This panel closes the front of a wheeled laboratory cabinet below its drawer. A technician takes it off to reach the electrics, so one person must be able to lift it. Twenty cabinets are built a year.

x is measured from the cabinet's middle, z from the floor.
- The opening runs from x −390 to +390 and from z 160 to 705.5.
- Behind its edges stand two uprights with M4 threads at x ±376 and z 212.5, 432.5 and 652.5.
- Two finger pulls, 75 mm long, are screwed on from behind. Each has two M4 threads 50 mm apart.
- A name plate goes on the front with four M3 screws at x ±130, z 340 and 510.
- The electrics behind it run on 230 V, so the panel must be earthed. The earth wire goes to an M5 weld stud on its back at x −330, z 240, and has slack to let the panel be stood aside.
- Glass dust must stay out as far as a plain joint allows. The panel is wiped daily.

A flat sheet on six screws is enough, because the uprights behind its edges keep it straight. I use 1.5 mm DC01, laser-cut with all its holes in one pass and powder-coated for wiping. The earth stud is welded on before coating and masked, so that the wire's lug meets bare metal.

At 776 × 541 mm the panel leaves 2 mm at the sides and the bottom and 2.5 mm under the drawer. That covers the frame's tolerances, and the uprights stand behind most of the side gaps. It weighs 0.776 × 0.541 × 1.5 × 7.85 = 4.9 kg, which one person lifts easily.

The pulls sit on the centreline near the bottom and the top, at z 210 and 664, clear of the name plate, so both hands share the weight. Their holes and the six edge holes are 4.5 mm, which leaves M4 screws room to find their threads. The name plate's four holes are 3.4 mm. The edge holes lie 12 mm in from the sides.

CAD program (build123d, mm):

```python
"""Front panel, drawn flat: x is the brief's x, y is the height above the floor (the brief's z), and z runs from the panel's back to its front. The earth stud is a part of its own and isn't drawn."""

from build123d import *

Z = Vector(0, 0, 1)
CUT = Mode.SUBTRACT
CLEAR = {2: 2.4, 2.5: 2.9, 3: 3.4, 4: 4.5, 5: 5.5, 6: 6.6, 8: 9, 12: 13}
SHEET = 1.5
DOOR = (776, 541)
DOOR_Z = 432.5
DOOR_SCREW_X, DOOR_SCREW_Z = 376, (-220, 0, 220)
BADGE_Z = 425
BADGE_SCREW = (130, 85)
PULL_PITCH = 50
PULL_Z = (210, 664)


def grid(xs, ys, about=(0, 0)):
    return [(about[0] + x, about[1] + y) for x in xs for y in ys]


def both(size):
    return -size, size


def holes(d, points, z, depth):
    """Holes along z from the height z; a negative depth goes down."""
    with Locations(*[(x, y, z + depth / 2) for x, y in points]):
        Cylinder(d / 2, abs(depth), mode=CUT)


def plate(length, width, thickness, corner=2, about=(0, 0), z=0, mode=Mode.ADD):
    with BuildSketch(Plane.XY.offset(z)) as sketch, Locations(about):
        RectangleRounded(length, width, corner)
    extrude(Plane.XY.offset(z).location * sketch.sketch_local, thickness, dir=Z, mode=mode)


DOOR_SCREWS = grid(both(DOOR_SCREW_X), DOOR_SCREW_Z, (0, DOOR_Z))

with BuildPart() as p:
    plate(*DOOR, SHEET, 2, (0, DOOR_Z))
    holes(CLEAR[4], DOOR_SCREWS + grid(both(PULL_PITCH / 2), PULL_Z), 0, SHEET)
    holes(CLEAR[3], grid(*map(both, BADGE_SCREW), (0, BADGE_Z)), 0, SHEET)

result = p.part
```
